Background: on each side of a lifting arm, a tension spring pulls a lock bar into its notch. This part anchors the fixed end of one spring.

What it has to suit:
- The arm's cheek is a 10 mm steel plate with an M6 thread right through. Its outer face is the datum.
- The spring lies parallel to the cheek, with its middle plane 14 mm out. It is 11 mm across, of 1.5 mm wire, and its end hook fits round 5 mm.
- The pull reaches about 50 N. Its direction swings a little as the bar moves 14 mm.
- The hook must not wander along the post or slip off when the arm is knocked.
- A mechanic changes it with an ordinary spanner.
- Rain and site dirt; 400 a year.

The post is turned from 10 mm hexagon bar in stainless 303, which machines freely and doesn't rust under the moving hook. Five millimetres of the hexagon remain next to the cheek, as spanner flats and as a shoulder to tighten against.

The M6 stud is 8 mm long, so it stays inside the 10 mm plate. A relief of 4.6 mm diameter, 2 mm long, lets the shoulder seat fully.

Outside the hexagon the post is 7 mm thick. A groove 2 mm wide and 5 mm in diameter lies 14 mm from the cheek and holds the 1.5 mm hook in the spring's plane. Being round, it lets the hook turn as the pull swings. The post ends 5 mm past the groove's middle, which leaves a 4 mm collar to keep the hook on.

Bending is greatest at the relief's inner end, 2 mm inside the cheek: 50 N × 16 mm gives about 84 MPa there, even if the shoulder carried none of it.

The part in build123d (millimetres):

```python
"""Spring post."""

from build123d import *

ARM = (80, 60)
CHEEK_T = 10
SPRING_X = 64
HOOK_D = 5
CHEEK_X = ARM[0] / 2 + CHEEK_T


def half_section(*corners):
    """Half of a round piece, by its (radius, height) corners."""
    with BuildSketch(Plane.XZ) as section:
        Polygon(*corners, align=None)
    return section.sketch


def hexagon(across_flats, z=0):
    with BuildSketch(Plane.XY.offset(z)) as shape:
        RegularPolygon(across_flats / 2, 6, major_radius=False)
    return shape.sketch


BAR_END_X = SPRING_X + 5
HOOK_GROOVE = 2
HOOK_NECK_D = HOOK_D + 2
POST_STUD, POST_HEX, POST_HEX_L, POST_RELIEF = 8, 10, 5, (4.6, 2)

neck, hook, groove, end = HOOK_NECK_D / 2, HOOK_D / 2, SPRING_X - CHEEK_X, BAR_END_X - CHEEK_X
with BuildPart() as post:
    revolve(half_section((0, -POST_STUD), (2.4, -POST_STUD), (3, 0.6 - POST_STUD), (3, -POST_RELIEF[1]), (POST_RELIEF[0] / 2, -POST_RELIEF[1]), (POST_RELIEF[0] / 2, 0), (neck, 0),
                         (neck, groove - HOOK_GROOVE / 2), (hook, groove - HOOK_GROOVE / 2), (hook, groove + HOOK_GROOVE / 2), (neck, groove + HOOK_GROOVE / 2), (neck, end - 0.5), (neck - 0.5, end), (0, end)), Axis.Z)
    extrude(hexagon(POST_HEX), POST_HEX_L)

result = post.part
```
